- Locks the working parts of a push-in tube socket in place and guides the release button.
- Datum: the socket's mouth; depths measured inward.
- Socket: acetal, 9.3 mm outside, 7.5 mm bore. A groove 7.8 mm across has a 45° outer flank, from 2.25 to 2.4, and runs out in a ramp at 3.5.
- Grip ring: 0.1 mm spring steel, 7.4 mm outside, with its top at 4.1. Its rim dishes outward under load.
- Release sleeve: 5.6 mm body with two springy barbs, 6.4 mm over the crests, which must catch at 1.0. Its 8.8 mm button stands 1.4 outside the mouth and must stop after 0.8 of travel.
- Air at 1.0 MPa pushes the whole insert out with 32 N.
- Fitted by a straight push, without glue.
- 200,000 a year.

One push has to lock this part for good, so it carries a barb 7.8 mm across. The barb's back is square, at 2.4, and a 0.9 mm ramp leads it in. Its edge meets the groove's sloping flank. Over the barb's 3.6 mm², 32 N averages 8.9 MPa, but the acetal at the edge bears more. A hard tug on the tube adds to that, so it needs a pull test.

The wall behind the barb is only 0.5 mm. Brass keeps it stiff, and C360 turns well from bar.

A flange 8.8 mm across and 0.6 mm thick rests on the mouth. The button lands on it after 0.8 mm.

The bore is 5.8 mm, 0.1 mm a side over the sleeve. At 1.0 deep it opens to 6.5 mm, and the step catches the sleeve's barbs.

The inner end lies at 4.0, just above the grip ring. A 0.3 mm chamfer on its outside gives the ring's rim room to dish.

CAD program (CadQuery, mm):

```python
"""Guide."""

import cadquery as cq

EDGE = 0.3  # lead-in of bores and spigots
CARTRIDGE_D = 7.5
GRIP_DEPTH = 4.2
BUTTON_D = 8.8
GUIDE_FLANGE = 0.6
GUIDE_BORE, GUIDE_CATCH_D, GUIDE_CATCH = 5.8, 6.5, 1
GUIDE_BARB_D, GUIDE_BARB_AT, GUIDE_BARB_LAND, GUIDE_BARB_RAMP = 7.8, 2.4, 0.2, 0.9  # snaps into the socket's groove
GRIP_THICK = 0.1
GRIP_PLAY = 0.1
GUIDE_LENGTH = GRIP_DEPTH - GRIP_THICK - GRIP_PLAY


def half_section(*points):
    """The section of a round piece about Z, from (diameter, z) points."""
    return cq.Workplane("XZ").polyline([(d / 2, z) for d, z in points]).close()


def barb_outline():
    """The guide's barb, from its square back to the foot of its ramp."""
    crest = -GUIDE_BARB_AT - GUIDE_BARB_LAND
    return [(CARTRIDGE_D, -GUIDE_BARB_AT), (GUIDE_BARB_D, -GUIDE_BARB_AT), (GUIDE_BARB_D, crest), (CARTRIDGE_D, crest - GUIDE_BARB_RAMP)]


guide = half_section(
    (GUIDE_BORE + 2 * EDGE, GUIDE_FLANGE), (BUTTON_D, GUIDE_FLANGE), (BUTTON_D, 0), (CARTRIDGE_D, 0), *barb_outline(),
    (CARTRIDGE_D, EDGE - GUIDE_LENGTH), (CARTRIDGE_D - 2 * EDGE, -GUIDE_LENGTH), (GUIDE_CATCH_D, -GUIDE_LENGTH), (GUIDE_CATCH_D, -GUIDE_CATCH),
    (GUIDE_BORE, -GUIDE_CATCH), (GUIDE_BORE, GUIDE_FLANGE - EDGE),
).revolve(360, (0, 0, 0), (0, 1, 0))

result = guide
```
